A motor inverter inside a sealed, air-filled tube gives off 750 W, which must reach the seawater outside. You are designing the piece between the inverter's flat base and the tube's round wall.

From the tube's axis:
- The bore is 188 mm in diameter.
- The inverter's base lies 55 mm below the axis. It is 110 mm wide and 400 mm long, with M6 clearance holes 35 mm either side of centre and 190 mm either way from mid-length.
- A 0.5 mm thermal pad, 3 W/mK, covers your curved side.

A clamp above the inverter presses the stack down with 5 kN. The whole stack slides in from one end. Dry air, no corrosion. We build 24 a year.

Heat has to spread from a flat face into a curve, so the piece is a segment of a round bar: flat on top, with a 93.5 mm radius below. That leaves exactly the pad's 0.5 mm to the bore.

I make it 144 mm wide, wider than the inverter, to gain area on the wall. The curved side is then about 165 mm round and 400 mm long, or 0.066 m². The pad costs 750 × 0.0005 / (3 × 0.066) = 1.9 K. Going wider would end in knife edges; at 144 mm the edges are still 4.6 mm thick, and the middle is 38.5 mm.

6061-T6 conducts well and mills easily. The flat and its four M6 threads, 15 mm deep, come first; then the piece is held by them while the round back is cut. It stays bare, since the air is dry.

The model, in CadQuery:

```python
"""Cold plate."""

import math
import cadquery as cq

SIDES = (1, -1)  # either side of the middle
PITCH = {3: 0.5, 4: 0.7, 5: 0.8, 6: 1, 8: 1.25, 10: 1.5, 12: 1.75, 16: 2, 20: 2.5, 24: 3, 30: 3.5}


def corners(a, b, about=(0, 0)):
    return [(about[0] + i * a, about[1] + j * b) for i in SIDES for j in SIDES]


BOTTLE_BORE = 188
INVERTER_Y = -55
COLD_PLATE = (144, 400)
GAP_PAD = 0.5
INVERTER_BOLTS = corners(35, COLD_PLATE[1] / 2 - 10)
COLD_PLATE_R = BOTTLE_BORE / 2 - GAP_PAD


def tapped(face, points, m, depth):
    """Blind threads, each with its core hole three pitches deeper."""
    threads = face.pushPoints(points).circle(m / 2).extrude(depth)
    cores = face.pushPoints(points).circle(core_drill(m) / 2).extrude(depth + 3 * PITCH[m])
    return threads.union(cores)


def core_drill(m):
    return round(m - PITCH[m] + 0.001, 1)


def bore_segment(r, wide, y, long):
    """What lies of a round bar beyond the chord at y, trimmed to a width."""
    x = wide / 2
    edge_y = math.copysign(math.sqrt(r**2 - x**2), y)
    return (
        cq.Workplane("XY")
        .moveTo(-x, y)
        .lineTo(x, y)
        .lineTo(x, edge_y)
        .threePointArc((0, math.copysign(r, y)), (-x, edge_y))
        .close()
        .extrude(long / 2, both=True)
    )


inverter_face = cq.Workplane("XZ", origin=(0, INVERTER_Y, 0))

result = bore_segment(COLD_PLATE_R, COLD_PLATE[0], INVERTER_Y, COLD_PLATE[1]).cut(
    tapped(inverter_face, INVERTER_BOLTS, 6, 15)
)
```
